This box houses a 1U rack drawer's electronics. Datum: x from the middle, y back from the rack ears, z up from the underside (mm).
- Sits on z 2, M3 at (±160, 505/615). Slides beside it: x ±174.5–201.5 low, ±209 outwards. On the low ones ride the keyboard tray's tails: x ±175–200, up to z 29, back to y 636.
- Main board, underside z 7: M3 at x −146/−25/85, y 519/610; (−88.5, 610). Supply: 44.45 x 95.25 about (124, 552).
- Rear, y 646: jacks z 8.6–33.9, widths 59 (x −120, −57), 17 (−15), 14 (4, 22.5). D-subs x 61, z 30.8/14.9: shells 38.4/16.3, screws 47.04/25 apart. At z 20.5: inlet 27.5 x 27 (x 133), rocker 12.9 x 19.2 (104), M4 earth (158).
- Front, y 492: M3 at x −130/−105, z 25; 11 mm grommets (−89, z 30), (−148, z 24).
- Lid on z 41: M3 at x ±195, y 474/555/636.
- 10 W, 40 °C room; vents 5 mm at most.
- 2,000 a year.

The keyboard slides fix the width: the side walls stand at x ±170, 4.5 mm inside them. Above the slides and the tray's tails there is room again, so the top edges turn out as flanges to x ±204 for the lid's clinched nuts, and the rear wall widens into wings at x ±217.5 that close the back of the drawer.

Those wings also solve the cooling. Air enters through 40 holes in the front wall, leaves by 32 in each side wall into the space over the slides, and goes out through 20 in each wing. So I leave out a fan for the 10 W, to be tested at 40 °C. The holes are 5 mm at 6.5 mm pitch.

With 144 round vents and a row of repeated windows, a turret punch suits it better than a laser. The sheet is 1 mm galvanised DX51D. Where the powder coat is masked, the zinc gives bare contact for the earth stud, the frames and the connectors' shells. The boards stand on clinched standoffs, which earth the main board through its screws. The front and rear walls fold up from the same floor.

The model, in CadQuery:

```python
"""Box. Air enters its front from the drawer's bay, and leaves by its sides and the wings of its rear wall."""

import cadquery as cq

SIDES = (1, -1)  # right, left
THIN = 1
PLATE = 2
CLINCH = 4.2
CABLE_HOLE = 11
FRAME_X = 220.5
DEPTH = 646
INSIDE_X = FRAME_X - PLATE
BOX_X, BOX_Y, BOX_TOP, LID_Y = 170, 492, 41, 464
BOX_SCREWS = [(s * 160, y) for s in SIDES for y in (505, 615)]
LID_SCREWS = [(s * 195, y) for s in SIDES for y in (474, 555, 636)]
VENT_D, VENT_PITCH, VENT_Z = 5, 6.5, 13
SIDE_VENTS, FRONT_VENTS, REAR_VENTS = (565, 8), (-20, 10), (177, 5)  # the first column, and how many
BOARD_T = 1.6
MAIN_Z = PLATE + 5
MAIN_POSTS = [*[(x, y) for x in (-146, -25, 85) for y in (519, 610)], (-88.5, 610)]
MAIN_SCREEN = (-89, 520)
BANKS, LAN_X, USB_PAIR_X, PS2_X, PORT_H, JACK_PITCH = (-120, -57), -15, 4, 22.5, 25.3, 14
DSUB_X, DSUBS = 61, [(6.3 + 15.88, 38.4, 47.04), (6.3, 16.3, 25)]  # DB-25 over HDB-15 to IEC 60807-3: height, shell, jack screws
JACK_COLUMNS = {**dict.fromkeys(BANKS, 4), LAN_X: 1}
SUPPLY_AT, SUPPLY_HOLES = (124, 552), (44.45, 95.25)  # 2 x 4 inch open frame
SUPPLY_POSTS = [(SUPPLY_AT[0] + i * SUPPLY_HOLES[0] / 2, SUPPLY_AT[1] + j * SUPPLY_HOLES[1] / 2) for i in SIDES for j in SIDES]
ROCKER_X, INLET_X, EARTH_X, REAR_Z = 104, 133, 158, 20.5
GROMMETS = [(MAIN_SCREEN[0], 30), (-148, 24)]
LINK_R = 20
LINK_Y = 482
LINK_SCREW_Z = 25
LOWER_PIVOT, UPPER_PIVOT = (-130, LINK_Y - 2 * LINK_R), (-105, LINK_Y - 2 * LINK_R)


def span(middle, size):
    return middle - size / 2, middle + size / 2


def block(x, y, z):
    """A box between two x, two y and two z."""
    middle = (sum(x) / 2, sum(y) / 2, sum(z) / 2)
    return cq.Workplane("XY", origin=middle).box(*(abs(b - a) for a, b in (x, y, z)))


def rounds(plane, origin, points, d):
    """Pins that cut holes through a sheet, centred on the points of a plane in its middle."""
    return cq.Workplane(plane, origin=origin).pushPoints(points).circle(d / 2).extrude(THIN, both=True)


PORT_Z = MAIN_Z + BOARD_T
PORT_WINDOWS = [*[(x, JACK_PITCH * n + 3) for x, n in JACK_COLUMNS.items()], (USB_PAIR_X, 14), (PS2_X, 14)]
JACK_SCREWS = [(DSUB_X + s * pitch / 2, PORT_Z + z) for z, _, pitch in DSUBS for s in SIDES]


def vents(first, columns):
    return [(first + i * VENT_PITCH, VENT_Z + j * VENT_PITCH) for i in range(columns) for j in range(4)]


t = THIN
x, low, high, front, rear = BOX_X - t / 2, PLATE + t / 2, BOX_TOP - t / 2, BOX_Y + t / 2, DEPTH - t / 2

# floor, side walls and lid flanges
half = [
    (BOX_X - t, PLATE + t),
    (BOX_X - t, BOX_TOP),
    (204, BOX_TOP),
    (204, BOX_TOP - t),
    (BOX_X, BOX_TOP - t),
    (BOX_X, PLATE),
]
box = (
    cq.Workplane("XZ", origin=(0, DEPTH - 4, 0))
    .polyline(half + [(-i, z) for i, z in reversed(half)])
    .close()
    .extrude(DEPTH - BOX_Y - 8)
)
# inside of the bends, then outside
box = (
    box.edges("|Y")
    .filter(lambda e: abs(e.Center().x) < BOX_X + t and low < e.Center().z < high)
    .fillet(t)
)
box = (
    box.edges("|Y")
    .filter(lambda e: abs(e.Center().x) < BOX_X + t and not low < e.Center().z < high)
    .fillet(2 * t)
)

# floor, front and rear walls
width = span(0, 2 * BOX_X - 8)
tray = block(width, (BOX_Y, DEPTH), (PLATE, BOX_TOP)).edges("|X and <Z").fillet(2 * t)
hollow = block(width, (BOX_Y + t, DEPTH - t), (PLATE + t, BOX_TOP)).edges("|X and <Z").fillet(t)
box = box.union(tray.cut(hollow))

box = box.union(block(span(0, 2 * INSIDE_X - 2), span(rear, t), (8, BOX_TOP)))
box = box.union(block(span(0, 2 * BOX_X), span(front, t), (8, BOX_TOP)))
for s in SIDES:
    box = box.union(block(span(s * x, t), (BOX_Y + 2, DEPTH - 2), (8, BOX_TOP - 5)))  # the walls close the corners
    box = box.union(block((s * 186, s * 204), (LID_Y + 3, BOX_Y + 4), span(high, t)))

# screws and posts
box = box.cut(rounds("XY", (0, 0, high), LID_SCREWS, CLINCH))
box = box.cut(rounds("XY", (0, 0, low), BOX_SCREWS + MAIN_POSTS + SUPPLY_POSTS, CLINCH))

# vents
for s in SIDES:
    box = box.cut(rounds("YZ", (s * x, 0, 0), vents(*SIDE_VENTS), VENT_D))
    box = box.cut(rounds("XZ", (0, rear, 0), [(s * i, z) for i, z in vents(*REAR_VENTS)], VENT_D))
box = box.cut(rounds("XZ", (0, front, 0), vents(*FRONT_VENTS), VENT_D))

# front and rear wall fittings
box = box.cut(rounds("XZ", (0, front, 0), [(i, LINK_SCREW_Z) for i, _ in (LOWER_PIVOT, UPPER_PIVOT)], 3.2))
box = box.cut(rounds("XZ", (0, rear, 0), JACK_SCREWS, 3.2))
box = box.cut(rounds("XZ", (0, front, 0), GROMMETS, CABLE_HOLE))
box = box.cut(rounds("XZ", (0, rear, 0), [(EARTH_X, REAR_Z)], 4))
for i, width in PORT_WINDOWS:
    box = box.cut(block(span(i, width + 0.6), span(rear, 2), span(PORT_Z + PORT_H / 2, PORT_H + 0.6)))
for z, width, _ in DSUBS:
    box = box.cut(block(span(DSUB_X, width + 2.4), span(rear, 2), span(PORT_Z + z, 11)))
box = box.cut(block(span(ROCKER_X, 12.9), span(rear, 2), span(REAR_Z, 19.2)))
box = box.cut(block(span(INLET_X, 27.5), span(rear, 2), span(REAR_Z, 27)))

result = box
```
